All wiring of an underwater vehicle enters its clear camera tube through this end closure, which also carries the electronics inside; two a year. The tube lies crosswise, and this is its port end. Datum: the outer face and the tube's axis, x forward, z up. The tube is 101.6 mm outside, with a sealing bore of 96.4 mm from 2 to 15 mm deep. Outside lies a 4 mm cradle with 4.5 mm holes at (0, ±21) and a 26 mm gap round x = −27, where nine leads of 2.4 to 4 mm arrive together. Inside, two M3 studs, 6 mm long, stand at (12, ±34), and an M3 screw at (1, −37) holds a plate that brings 2.3 W of heat. Trapped air leaves by an M8 × 1.25 plug with an 8 × 1.5 mm O-ring at x = 25. Outside pressure is 0.40 MPa, and the closure must be removable without marking the tube.

Heat has to reach the water here and threads are used again and again, so the cap is turned from 6061 aluminium. A 96.2 mm plug, 15 mm long, carries two O-rings of 3 mm cord, squeezed into a 2.5 mm gap. The 101 mm flange stops on the tube.

One potted port for all leads means one place to seal. It is a 20 mm hole with a 24 mm cup, 9 mm deep, on the wet side. The water's 0.40 × 452 mm² = 180 N presses the epoxy onto that step, not out of the bond.

No screw hole goes through. In 17.5 mm of metal, the cradle's M4 holes are drilled 12 mm from outside and the M3 holes 10 mm from inside. The vent's thread starts 3 mm down, under the plug's plain neck, so its head can seat and squeeze the ring in its 1.2 mm recess.

Two notches, 1.2 mm high under the flange, take a screwdriver to lever the cap out. Its bare blade would mark the tube's end, on which it bears, so a 0.3 mm brass strip must lie between them; that leaves 0.9 mm for the blade.

CAD program (CadQuery, mm):

```python
"""Main cap."""

import cadquery as cq

TAP_DRILL = {3: 2.5, 4: 3.3, 8: 6.8}
LEAD_IN = 0.5
CAP_FLANGE_D, CAP_FLANGE_T, CAP_PLUG_D, CAP_PLUG_L = 101, 2.5, 96.2, 15
CAP_GROOVE_D = 91.4
CAP_GROOVE_W = 4
CAP_GROOVES = (4, 9.5)
PRY_R, PRY_GAP = 48.6, 1.2  # two notches under each flange take a screwdriver's blade, to lever the cap out
CAP_T = CAP_FLANGE_T + CAP_PLUG_L
POT_X = -27
POT_D = 20
POT_CUP_D = 24
POT_CUP_DEPTH = 9
VENT_X = 25
VENT_THREAD = 8
VENT_SEAT = (11.8, 1.2)
VENT_NECK = 2
VENT_CLEAR = (VENT_THREAD + 0.2, VENT_NECK + 1)  # the cap's thread starts under the plug's plain neck, so that the head seats
CAP_SCREWS, CAP_SCREW_TAP, CAP_SCREW_DRILL = [(0, 21), (0, -21)], 9, 12  # M4, blind from outside
POSTS = [(12, 34), (12, -34)]
POST_TAP = 7.5
POST_DRILL = 10
FOOT_SCREW = (1, -37)  # M3, as the posts


def tube_cap(screws):
    """What both caps of the camera tube have; the outer face is z = 0."""
    plug = cq.Workplane("XY").circle(CAP_PLUG_D / 2).extrude(-CAP_T)
    grooves = (
        cq.Workplane("XZ")
        .pushPoints([((CAP_GROOVE_D + CAP_GROOVE_W) / 2, -CAP_FLANGE_T - z) for z in CAP_GROOVES])
        .rect(CAP_GROOVE_W, CAP_GROOVE_W)
        .revolve(360, (0, 0, 0), (0, 1, 0))
    )
    notches = (
        cq.Workplane("XY", origin=(0, 0, -CAP_FLANGE_T))
        .pushPoints([(0, side * (PRY_R + CAP_T / 2)) for side in (1, -1)])
        .rect(CAP_FLANGE_D, CAP_T)
        .extrude(PRY_GAP)
    )
    return (
        cq.Workplane("XY")
        .circle(CAP_FLANGE_D / 2)
        .extrude(-CAP_FLANGE_T)
        .union(plug)
        .faces("<Z or >Z")
        .edges()
        .chamfer(LEAD_IN)
        .cut(grooves)
        .cut(notches)
        .pushPoints(screws)
        .hole(4, CAP_SCREW_TAP)
        .pushPoints(screws)
        .hole(TAP_DRILL[4], CAP_SCREW_DRILL)
    )


CHASSIS_SCREWS = [(x, -z) for x, z in (*POSTS, FOOT_SCREW)]  # on the port cap, whose y points down

cap = (
    tube_cap(CAP_SCREWS)
    .pushPoints([(POT_X, 0)])
    .cboreHole(POT_D, POT_CUP_D, POT_CUP_DEPTH)
    .pushPoints([(VENT_X, 0)])
    .cboreHole(VENT_THREAD, *VENT_SEAT)
    .pushPoints([(VENT_X, 0)])
    .hole(*VENT_CLEAR)
    .copyWorkplane(cq.Workplane("XY", origin=(0, 0, -CAP_T)))
    .pushPoints(CHASSIS_SCREWS)
    .circle(1.5)
    .extrude(POST_TAP, combine="cut")
    .pushPoints(CHASSIS_SCREWS)
    .circle(TAP_DRILL[3] / 2)
    .extrude(POST_DRILL, combine="cut")
)

result = cap
```
